A kiosk reads contactless cards at 13.56 MHz through a plastic window set in its 1.2 mm steel front, and needs a seat behind that opening for the window and for the reader's bracket. The opening is a trapezoid 63 mm high, 127.5 wide at the top and 76.7 at the foot, corners R8.5; the window is 0.5 smaller all round. From its centre, the bracket fastens with M4 at (±76, ±15) and holds a reader of 64 x 46 whose face lies 3.4 behind the front's outer face, where steel must not cover it. Cards and hands press the window with up to 50 N, the front is flat from 48 below the centre to 53 above, and the yearly need is 300.

The seat has to overlap the window yet keep steel clear of the reader. A flat frame of 1.2 mm DC01, laser cut to 176 x 88, is spot welded behind the front. Its opening follows the window 4 mm inside the edge, which gives a glued lap of 4 mm. That opening is 54 high, so the 46 mm reader has 4 mm free above and below, and about 5 at each side where the trapezoid is narrowest.

Four 4 mm holes hold pressed M4 studs for the bracket, so nothing shows from the front.

A 3 mm hole in the middle of each of the four sides takes a pin during welding. The pins bear on the edge of the front's opening and centre the frame on it. The window afterwards covers the holes but for the 0.5 mm that lies in the gap round it.

The model, in FreeCAD:

```python
"""Reader ledge."""

from math import sin, tan

import FreeCAD as App
import Part
from FreeCAD import Vector

SKIN = 1.2  # sheet of the kiosk's front and of this ledge
INLAY_GAP = 0.5  # round an acrylic inlay
SETTING_PIN = 3  # while the ledge is spot welded, pins in its setting holes bear on the edge of the front's opening
READER_CORNERS = [(38, -31, 8), (63, 31, 8)]
INLAY_LAP = 3
READER_LEDGE = (176, 88)
READER_STUDS = [(x, y) for x in (-76, 76) for y in (-15, 15)]


def contour(corners):
    """A face through corners (x, y, radius)."""
    arcs = []
    for k, (x, y, radius) in enumerate(corners):
        corner = Vector(x, y, 0)
        back = (Vector(*corners[k - 1][:2]) - corner).normalize()
        onward = (Vector(*corners[(k + 1) % len(corners)][:2]) - corner).normalize()
        half_angle = back.getAngle(onward) / 2
        start = corner + back * (radius / tan(half_angle))
        middle = corner + (back + onward).normalize() * (radius / sin(half_angle) - radius)
        end = corner + onward * (radius / tan(half_angle))
        arcs.append((start, middle, end))
    edges = []
    for arc, following in zip(arcs, arcs[1:] + arcs[:1]):
        edges.append(Part.Arc(*arc).toShape())
        edges.append(Part.LineSegment(arc[2], following[0]).toShape())
    return Part.Face(Part.Wire(edges))


def beside(before, at, after, by):
    """Where the corner lands when both its edges move to their left."""
    along = [(Vector(*b[:2]) - Vector(*a[:2])).normalize() for a, b in ((before, at), (at, after))]
    first, second = [Vector(-d.y, d.x, 0) for d in along]
    moved = Vector(*at[:2]) + (first + second) * (by / (1 + first.dot(second)))
    return moved.x, moved.y


def ring(half, inset=0):
    """All corners of a symmetric outline, given its right half from the bottom up."""
    whole = half + [(-x, y, r) for x, y, r in reversed(half)]
    return [(*beside(whole[k - 1], c, whole[(k + 1) % len(whole)], inset), max(c[2] - inset, 2) if inset else c[2]) for k, c in enumerate(whole)]


def outline(half, inset=0):
    return contour(ring(half, inset))


def sides(corners, along=0.5):
    """A place on each side of an outline."""
    ends = [(Vector(*a[:2]), Vector(*b[:2])) for a, b in zip(corners, corners[1:] + corners[:1])]
    return [a + (b - a) * along for a, b in ends]


length, width = READER_LEDGE
ledge = outline([(length / 2, -width / 2, 5), (length / 2, width / 2, 5)]).extrude(Vector(0, 0, SKIN))
opening = outline(READER_CORNERS, INLAY_LAP + 1).extrude(Vector(0, 0, SKIN))
stud_holes = [Part.makeCylinder(4 / 2, SKIN, Vector(x, y, 0)) for x, y in READER_STUDS]
setting_holes = [Part.makeCylinder(SETTING_PIN / 2, SKIN, place) for place in sides(ring(READER_CORNERS, SETTING_PIN / 2 - INLAY_GAP))]

result = ledge.cut([opening] + stud_holes + setting_holes)
Part.show(result)
```
